Two cylinder heads of a vacuum pump work in parallel, and a pair of straight pipes links them, one for inlet air and one for outlet air. Lengths count from the pipe's middle.
- Head faces: at ±29.5 mm. Each has a socket of 10 mm bore that ends at ±39 mm, with an 11 mm mouth. A 6 mm passage leads on.
- Seals: one O-ring, 7.5 × 1.5 mm, in each socket.
- The heads are joined over the pipes first, then lowered together and screwed down. Their spacing may differ by a few tenths of a millimetre.
- Nothing but the heads holds the pipe, and it must not work its way out.
- Air: 31.4 cm³ a turn at 1,400 rpm, at down to 95 kPa below atmosphere.
- A fitter takes them apart when the seals are renewed.
- 40,000 a year.

Since the heads trap the pipe, it needs no thread or flange. It is cut from drawn 6061-T6 tube, 10 mm outside and 6 mm inside, and one turning program makes both ends.

At 77 mm long it stops 0.5 mm short of each socket's floor. It can't leave its sockets, yet the heads can settle on their seats without squeezing it.

The last 10 mm of each end are turned down to 9.9 mm. This gives 0.1 mm of play in the socket, so slightly misaligned heads don't jam it.

The O-ring's groove starts 3 mm from the end and has a floor of 7.7 mm diameter. That stretches the ring a little, so it stays on during assembly. Between floor and socket are 1.15 mm, which squeezes the 1.5 mm cord by 23%. Under the groove 0.85 mm of wall is left.

The bore matches the heads' 6 mm passages. The air's mean speed is 31.4 × 1,400/60 ÷ 28.3 mm² = 26 m/s.

The model, in CadQuery:

```python
"""Tube."""

import cadquery as cq

CYLINDER_X = 73.5
RING_GROOVE_W = 2.1
RING_GROOVE_DEPTH = 1.15
HEAD_L = 89
TUBE_D = 10
TUBE_BORE = 6
SOCKET_L = 10
TUBE_PLAY = 0.1
TUBE_FLOAT = 0.5
TUBE_LEAD = 0.4
TUBE_LAND = 3
TUBE_L = 2 * (CYLINDER_X - HEAD_L / 2 + SOCKET_L - TUBE_FLOAT)

end, r = TUBE_L / 2, TUBE_D / 2
socket_r = r - TUBE_PLAY / 2
groove_r = r - RING_GROOVE_DEPTH

tube = (
    cq.Workplane("XZ")
    .polyline(
        [
            (TUBE_BORE / 2, 0),
            (r, 0),
            (r, end - SOCKET_L),
            (socket_r, end - SOCKET_L),
            (socket_r, end - TUBE_LAND - RING_GROOVE_W),
            (groove_r, end - TUBE_LAND - RING_GROOVE_W),
            (groove_r, end - TUBE_LAND),
            (socket_r, end - TUBE_LAND),
            (socket_r, end - TUBE_LEAD),
            (socket_r - TUBE_LEAD, end),
            (TUBE_BORE / 2, end),
        ]
    )
    .close()
    .revolve(360, (0, 0, 0), (0, 1, 0))
    .mirror("XY", union=True)
)

result = tube
```
